The head of a small humanoid turns 90 degrees each way on one servo shaft. You design its rear shell; a separate face closes it in front. Datum: the neck's axis at the head's underside; y back, z up, in mm.

An aluminium disc on the shaft carries the head. It is 20 across and lies between z 2.1 and 4.6, with four M3 threads on a circle of 14. M3 x 6 screws go in from above, and so does the shaft's own screw. The servo can stall at 1.08 N m.

The face meets the shell at y -8, where both are 50 wide and 34.4 high with 4 mm corners. Its crown covers the shell's top over 43 wide, back to y 22. Under the crown two lugs, 38.4 across their outsides and from z 32 to 34.4, reach into the shell to y -3 and locate the face. The disc's rim passes the seam to y -10, and the face has room for it. Two of its pillars, 7 across at x ±17, z 9.5, end at y 16.6 and take 2.9 screws from behind. The chest's collar is at z -3. We build 20 a year.

Everything hangs on the disc, so the floor is built round it. A recess from below takes the disc, and a boss above leaves 3 mm under the screw heads. At stall each screw carries 1.08 / (4 x 0.007) = 39 N. The recess has eight sides, so that it needs no supports when the shell is printed on its open front.

The disc's screws are reached from above. A hatch 39 mm wide opens the roof from the seam back to y 19, and the face's crown hides it later.

Side walls are 1.6 mm and the nape is 2.4 mm, because the face's screws clamp there through 3.3 mm holes. Beside the boss the floor is thinned from 4.8 to 2.4 mm to save weight.

The shell is filament-printed ABS with its open front on the bed, so supports touch only the inside and the hatch's rear edge. The back rises upright from the neck and then sweeps out to a rounded peak at y 31.7.

The part in build123d (millimetres):

```python
"""Head shell."""

import math
from functools import cache
from build123d import *

CASE_DOWN = 26.7
CASE_UP = 10
HORN_SEAT = 16.6
DISC_D = 20
DISC_PCD = 14
DISC_SCREWS = [(DISC_PCD / 2 * math.cos(math.radians(a)), DISC_PCD / 2 * math.sin(math.radians(a))) for a in range(45, 360, 90)]
GAP, LEAD_IN, HORN_PLAY = 0.3, 0.4, 0.25  # a horn's play is the printer's whole scatter, so that it always seats
CLEAR = 3.3
HEAD_ROOM = 6.2
DISC_GRIP, DISC_BOSS_D = 3, 30  # the boss through which a disc is screwed on
PLATE_T = 3
PLATE_IN = CASE_DOWN + GAP
CRADLE_BACK = PLATE_IN + PLATE_T
EAR_AT = (CRADLE_BACK - CASE_UP) / 2  # 10; here it only sets BASE_T, the floor's thickness
FORK_OUT = 26.8
SEAT_AT = 12
BASE_T = FORK_OUT - EAR_AT - SEAT_AT
DISC_SEAT = HORN_SEAT + DISC_GRIP  # under the heads of a disc's screws
HEAD_W = 50
HEAD_H = 34.4
HEAD_SEAM = -8
HEAD_NAPE = 19
HEAD_PEAK = 33
HEAD_R = 4
NAPE_H = 13
NAPE_T = 2.4
HEAD_WALL = 1.6
HATCH_W = 39
HATCH_END = 19
FACE_SCREW_X = 17
FACE_SCREW_Z = 9.5
LOW = (Align.CENTER, Align.CENTER, Align.MIN)
HIGH = (Align.CENTER, Align.CENTER, Align.MAX)


def block(xs, ys, zs, mode=Mode.ADD):
    """A box between two values of each coordinate, in the part that is being built."""
    with Locations(tuple(sum(v) / 2 for v in (xs, ys, zs))):
        Box(*(abs(v[1] - v[0]) for v in (xs, ys, zs)), mode=mode)


def both(size, middle=0):
    return middle - size / 2, middle + size / 2


def facing(at, way):
    """A plane at a point, with its z the way given."""
    return Plane(origin=at, z_dir=way)


def across(y):
    """The plane of x and z at y; it extrudes toward -y."""
    return Plane.XZ.offset(-y)


@cache
def bore(d, deep):
    """A hole with a lead-in, from z = 0 down."""
    with BuildPart() as hole:
        Cylinder(d / 2, deep, align=HIGH)
        Cone(d / 2, d / 2 + LEAD_IN, LEAD_IN, align=HIGH)
    return hole.part


@cache
def disc_pocket():
    """What a disc needs: a recess toward the servo, with eight sides so that it prints lying, and holes for the five screws."""
    with BuildPart() as pocket:
        for z, play in ((SEAT_AT, HORN_PLAY + GAP), (SEAT_AT + GAP, HORN_PLAY), (HORN_SEAT, HORN_PLAY)):
            with BuildSketch(Plane.XY.offset(z)):
                RegularPolygon(DISC_D / 2 + play, 8, major_radius=False, rotation=180 / 8)
        loft(ruled=True)
        with Locations((0, 0, DISC_SEAT)):
            add(bore(HEAD_ROOM, DISC_GRIP))
            with Locations(*DISC_SCREWS):
                Cylinder(CLEAR / 2, DISC_GRIP, align=HIGH)
    return pocket.part


def disc_seat(plane, within):
    """A disc's seat in the part that is being built, under a boss that stays within a solid; the plane is the servo's."""
    with BuildPart(mode=Mode.PRIVATE) as boss:
        with Locations(plane.offset(SEAT_AT + BASE_T)):
            Cone(DISC_BOSS_D / 2, DISC_D / 2 + GAP, DISC_SEAT - SEAT_AT - BASE_T, align=LOW)
        add(within, mode=Mode.INTERSECT)
    add(boss.part)
    with Locations(plane):
        add(disc_pocket(), mode=Mode.SUBTRACT)


def corners(sketch, *points):
    return [sketch.vertices().sort_by_distance((*p, 0))[0] for p in points]


def head_profile(inset):
    """The shell seen from the side: upright at the nape, and swept back to a peak."""
    nape, peak, low, top = HEAD_NAPE - inset, HEAD_PEAK - 2 * inset, BASE_T if inset else 0, HEAD_H - inset
    with BuildSketch() as profile:
        with BuildLine():
            Polyline((peak, top), (HEAD_SEAM, top), (HEAD_SEAM, low), (nape, low), (nape, NAPE_H))
            RadiusArc((nape, NAPE_H), (peak, top), 2 * HEAD_H)
        make_face()
        fillet(corners(profile, (peak, top)), 1)
    return profile.sketch


with BuildPart() as shell:
    extrude(Plane.YZ * head_profile(0), amount=HEAD_W / 2, both=True)
    with BuildSketch(across(HEAD_PEAK)):
        RectangleRounded(HEAD_W, HEAD_H, HEAD_R, align=(Align.CENTER, Align.MIN))
    extrude(amount=HEAD_PEAK - HEAD_SEAM, mode=Mode.INTERSECT)
    blank = shell.part
    extrude(Plane.YZ * head_profile(NAPE_T), amount=HEAD_W / 2 - HEAD_WALL, both=True, mode=Mode.SUBTRACT)
    for s in (-1, 1):  # the floor is thin beside the disc's boss
        block((s * DISC_BOSS_D / 2, s * (HEAD_W / 2 - NAPE_T)), (HEAD_SEAM, HEAD_NAPE - NAPE_T), (NAPE_T, BASE_T), Mode.SUBTRACT)
    block(both(HATCH_W), (HEAD_SEAM, HATCH_END), (HEAD_H / 2, HEAD_H), Mode.SUBTRACT)  # the driver's way to the horn, under the crown
    disc_seat(Plane(origin=(0, 0, -SEAT_AT), x_dir=(0, 1, 0), z_dir=(0, 0, 1)), blank)
    with Locations(*[facing((s * FACE_SCREW_X, HEAD_NAPE, FACE_SCREW_Z), (0, 1, 0)) for s in (-1, 1)]):
        Hole(CLEAR / 2, NAPE_T + 1)

result = shell.part
```
